Front closure of a thrown robot's hull, with a tilting camera behind a curved pane. Datum: the front edge of deck and floor; heights from the axle line.

- Side frames: outer faces 74 mm from the middle, 6 thick, top and bottom edges at ±40.1. M2.5 threads in those edges at ±70.6, 5 ahead. The frames end 45.9 ahead, with 45° bevels of 23.6 and corners rounded to 3.
- Deck and floor press a foam gasket onto this part at height ±39.5. A bulkhead 5 thick, with edges at ±34, starts 6.5 behind the datum.
- Pane: half cylinder, outer radius 42.5, 2 thick, 70.2 wide, axis 11 ahead.
- The camera sweeps 20 mm round an axis 28.5 ahead and looks 90° up and down.
- Splash-proof speaker 20 x 4 and waterproof microphone 6 x 2.7, both glued in at the bottom.
- The tracks reach 62 ahead; stay behind them.
- Nose-first landings: about 1.4 kN lengthwise.
- Rain, mud, -20 to 50 °C. 100 a year.

One piece has to hold a pane, seal four edges and take a blow. At 100 a year that shape suits powder-printed PA12, with a 2.4 mm shell.

The pane is the weak item, so a guard 2.5 mm thick stands on each side of it at radius 45, 2.5 mm proud. The guards end 56 mm ahead of the datum, 6 mm behind the tracks. Behind each one a 4.7 mm rib leads a blow round to the edges of deck and floor. Whether it bears 1.4 kN has to be tested.

The pane is bonded on two 3 mm ledges, and a small bead frames it on each side.

Lips 6 mm wide carry the gasket under deck and floor. Left free they would sag under its push, so a foot 30 mm wide rests each lip on the bulkhead. Four countersunk screws go into the frames, and a sealant that peels off closes the joints to them. Nine 2 mm holes serve the speaker and one the microphone.

The model, in build123d:

```python
"""Nose. x runs across from the middle, y toward the tail and z up from the axle line; the front edge of deck and floor is at y = -110."""

from build123d import *

HULL_X, HULL_Z = 74, 42.5
NOSE_Y, TAIL_Y, END_BEVEL, END_ROUND = -158.5, 155.5, 25, 3
DECK_FRONT = -110
DECK_T = 2
GASKET_GAP = 1
LIP_W = 6
SHELL_T = 2.4
LIP_FOOT = (30, 5.5)  # each lip of nose and tail rests on its bulkhead: width, and reach beyond the lip
FRAME_Z, SEAT_Z = HULL_Z - SHELL_T, HULL_Z - DECK_T - GASKET_GAP
FRAME_T = 6
FRAME_X = HULL_X - FRAME_T
SHELL_X = HULL_X - 0.1
EDGE_SCREW_X = 70.6
NOSE_SCREW_Y = -115
PRINT_GAP = 0.2
CLEAR = {2: 2.4, 2.5: 2.9, 3: 3.4, 4: 4.5}  # clearance holes
SINK = {2: 4.48, 2.5: 5.6, 3: 6.72, 5: 11.2}  # countersinks for ISO 7046 and ISO 10642 heads
WINDOW_Y, WINDOW_R, WINDOW_X, PANE_T = -121, 42.5, 36.5, 2
GUARD_R, GUARD_T, GUARD_ROUND, GUARD_BLEND, BROW_Z, LEDGE_W = 45, 2.5, 0.7, 1.5, 44, 3
BEAD_W, BEAD_H, GUARD_RUNOUT, BOND = 1.2, 0.9, 6, 0.1  # a bead frames the pane inside each guard
PANE_X = WINDOW_X - BEAD_W
GUARD_ARCH, GUARD_ARCH_T = ((-149, 19), (-142, 26), (-127, 33), (-113, SEAT_Z - SHELL_T)), 4.7  # the inner edge of a rib behind each guard, and its thickness
SPEAKER_AT = (-53, -122)
SPEAKER_D = 20
SPEAKER_H = 4
MIC_AT = (46, -122)
MIC_D = 6
POD_R = 55.5
END_PLAY = 0.1
BULKHEAD_Z = 34
MIN = (Align.CENTER, Align.CENTER, Align.MIN)
MAX = (Align.CENTER, Align.CENTER, Align.MAX)
SUB = Mode.SUBTRACT


def hull_outline(inset, plane, ends=0):
    """The hull's eight-sided side view, shrunk by inset all round and by ends at nose and tail."""
    front, rear, top, cut = NOSE_Y + inset + ends, TAIL_Y - inset - ends, HULL_Z - inset, END_BEVEL - inset * (2 - 2**0.5)
    with BuildSketch(plane) as outline:
        with Locations(((front + rear) / 2, 0)):
            Rectangle(rear - front, 2 * top)
        chamfer(outline.vertices(), cut)
        fillet(outline.vertices(), END_ROUND)
    return outline.sketch


def block(x, y, z, mode=Mode.ADD):
    """A box between two values on each axis, in the part that is being built."""
    with Locations((min(x), min(y), min(z))):
        Box(abs(x[1] - x[0]), abs(y[1] - y[0]), abs(z[1] - z[0]), align=Align.MIN, mode=mode)


def rounds(places, d, z0, z1, mode=Mode.ADD, plane=Plane.XY):
    """Bosses or holes of diameter d, from z0 to z1 over the plane."""
    with Locations(*[plane.location * Pos(u, v, min(z0, z1)) for u, v in places]):
        Cylinder(d / 2, abs(z1 - z0), align=MIN, mode=mode)


def sinks(places, size, z, plane=Plane.XY, down=True):
    """Countersinks whose mouths lie at z over the plane."""
    with Locations(*[plane.location * Pos(u, v, z) * Rot(0 if down else 180, 0, 0) for u, v in places]):
        Cone(size / 2, SINK[size] / 2, (SINK[size] - size) / 2, align=MAX, mode=SUB)


SIDEWAYS = Plane.YZ  # looks along x; places are (y, z)


def end_shell(seam, way):
    """Nose (way -1) or tail (1): an open-ended shell from the deck's seam on, with a lip under deck and floor."""
    wide = FRAME_X - PRINT_GAP
    with BuildPart() as shell:
        extrude(hull_outline(0, SIDEWAYS), amount=SHELL_X, both=True)
        extrude(hull_outline(SHELL_T, SIDEWAYS), amount=HULL_X, both=True, mode=SUB)
        block((-HULL_X, HULL_X), (seam + way * PRINT_GAP, -way * 200), (-HULL_Z, HULL_Z), SUB)
        for z in (-1, 1):
            block((-wide, wide), (seam - way * LIP_W, seam + way * 3), (z * (SEAT_Z - SHELL_T), z * SEAT_Z))
            block((-wide, wide), (seam + way * PRINT_GAP, seam + way * 3), (z * SEAT_Z, z * FRAME_Z))
            with BuildSketch(SIDEWAYS):  # the foot slides onto the bulkhead and takes the gasket's push
                sole, toe = BULKHEAD_Z + END_PLAY, LIP_W + LIP_FOOT[1]
                foot = [(0, SEAT_Z - 1), (toe, SEAT_Z - 1), (toe, sole + 1), (toe - 1.5, sole), (LIP_W - 1, sole), (0, SEAT_Z - SHELL_T)]
                Polygon(*[(seam - way * y, z * h) for y, h in foot][::way * z], align=None)
            extrude(amount=LIP_FOOT[0] / 2, both=True)
    return shell.part


def dee(radius, back, x):
    """A half round about the front window's axis, carried straight back to y = back."""
    with BuildSketch(SIDEWAYS.offset(x)) as shape:
        with BuildLine():
            ThreePointArc((WINDOW_Y, radius), (WINDOW_Y - radius, 0), (WINDOW_Y, -radius))
            Polyline((WINDOW_Y, -radius), (back, -radius), (back, radius), (WINDOW_Y, radius))
        make_face()
    return shape.sketch


def nose_screws():
    return [(x, NOSE_SCREW_Y) for x in (-EDGE_SCREW_X, EDGE_SCREW_X)]


def guard_blend():
    """The fillet between the left window guard and the shoulder beside it."""
    x = WINDOW_X + GUARD_T
    with BuildPart() as blend:
        extrude(hull_outline(0, SIDEWAYS.offset(x)), amount=2 * GUARD_BLEND)
        block((x - 1, x), (-200, 200), (-POD_R, POD_R))
        fillet([e for e in blend.edges().filter_by_position(Axis.X, x, x) if abs(e.center().Z) < GUARD_R and abs(e.center().Y) < 180], GUARD_BLEND)
        extrude(dee(GUARD_R - GUARD_ROUND, DECK_FRONT - PRINT_GAP, x), amount=GUARD_BLEND + 0.5, mode=Mode.INTERSECT)
    return blend.part


def guard_arch(x):
    """A rib behind each guard leads a blow round to the edges of deck and floor."""
    with BuildSketch(SIDEWAYS.offset(x)) as arch:
        add(hull_outline(SHELL_T / 2, Plane.XY))
        edge = [*GUARD_ARCH, (GUARD_ARCH[-1][0], HULL_Z), (TAIL_Y, HULL_Z)]
        Polygon(*[(y, -z) for y, z in edge], *edge[::-1], align=None, mode=SUB)
    return arch.sketch


seam, seat = DECK_FRONT - PRINT_GAP, WINDOW_R - PANE_T - BOND
shell, room, blend = end_shell(DECK_FRONT, -1), hull_outline(SHELL_T, SIDEWAYS), guard_blend()
with BuildPart() as nose:
    for x in (-WINDOW_X - GUARD_T, WINDOW_X):  # window guards
        extrude(dee(GUARD_R, seam, x), amount=GUARD_T)
    fillet([e for e in nose.edges() if e.center().Y < seam - 1 and e.bounding_box().size.X < 0.1], GUARD_ROUND)
    add([blend, blend.mirror(SIDEWAYS)])
    extrude(room, amount=HULL_X, both=True, mode=SUB)
    add(shell)
    block((-WINDOW_X, WINDOW_X), (NOSE_Y - 1, WINDOW_Y), (-HULL_Z, HULL_Z), SUB)
    for z in (-1, 1):  # brows over and under the window
        with BuildSketch(SIDEWAYS):
            Polygon((seam, z * FRAME_Z), (seam, z * BROW_Z), (WINDOW_Y + 3, z * BROW_Z), (WINDOW_Y, z * HULL_Z), (WINDOW_Y, z * FRAME_Z), align=None)
        extrude(amount=WINDOW_X, both=True)
        block((-WINDOW_X, WINDOW_X), (WINDOW_Y - LEDGE_W, seam), (z * (FRAME_Z - SHELL_T), z * FRAME_Z))
    with BuildSketch(SIDEWAYS):  # the guards run out into the brows
        for z in (-1, 1):
            Polygon(*[(seam, z * BROW_Z), (seam, z * GUARD_R), (seam - GUARD_RUNOUT, z * GUARD_R)][::z], align=None)
    extrude(amount=HULL_X, both=True, mode=SUB)
    with BuildSketch(SIDEWAYS.offset(PANE_X - LEDGE_W)) as ledge:  # the pane is bonded on two ledges
        with Locations((WINDOW_Y, 0)):
            Circle(seat)
            Circle(seat - SHELL_T, mode=SUB)
            Rectangle(seat, 2 * seat, align=(Align.MIN, Align.CENTER), mode=SUB)
    for x in (0, LEDGE_W - PANE_X - WINDOW_X - GUARD_T):
        extrude(ledge.sketch.moved(Pos(x, 0, 0)), amount=LEDGE_W + BEAD_W + GUARD_T)
    for x in (-WINDOW_X - GUARD_T / 2, PANE_X):  # each bead closes its ledge against the guard
        extrude(dee(WINDOW_R + BEAD_H, WINDOW_Y + 3, x).cut(dee(seat - 1, seam, x)), amount=BEAD_W + GUARD_T / 2)
    for x in (WINDOW_X, -WINDOW_X - GUARD_ARCH_T):
        extrude(guard_arch(x), amount=GUARD_ARCH_T)
    rounds(nose_screws(), CLEAR[2.5], -HULL_Z, HULL_Z, SUB)
    sinks(nose_screws(), 2.5, HULL_Z)
    sinks(nose_screws(), 2.5, -HULL_Z, down=False)
    for at, d in ((SPEAKER_AT, SPEAKER_D), (MIC_AT, MIC_D)):  # seats and sound ports
        rounds([at], d + 3.4, -FRAME_Z, -FRAME_Z + 1.5)
        rounds([at], d + 0.4, -FRAME_Z, SPEAKER_H - FRAME_Z, SUB)
    ports = [(SPEAKER_AT[0] + u, SPEAKER_AT[1] + v) for u in (-4, 0, 4) for v in (-4, 0, 4)]
    rounds(ports + [MIC_AT], 2, -HULL_Z, -FRAME_Z, SUB)

result = nose.part
```
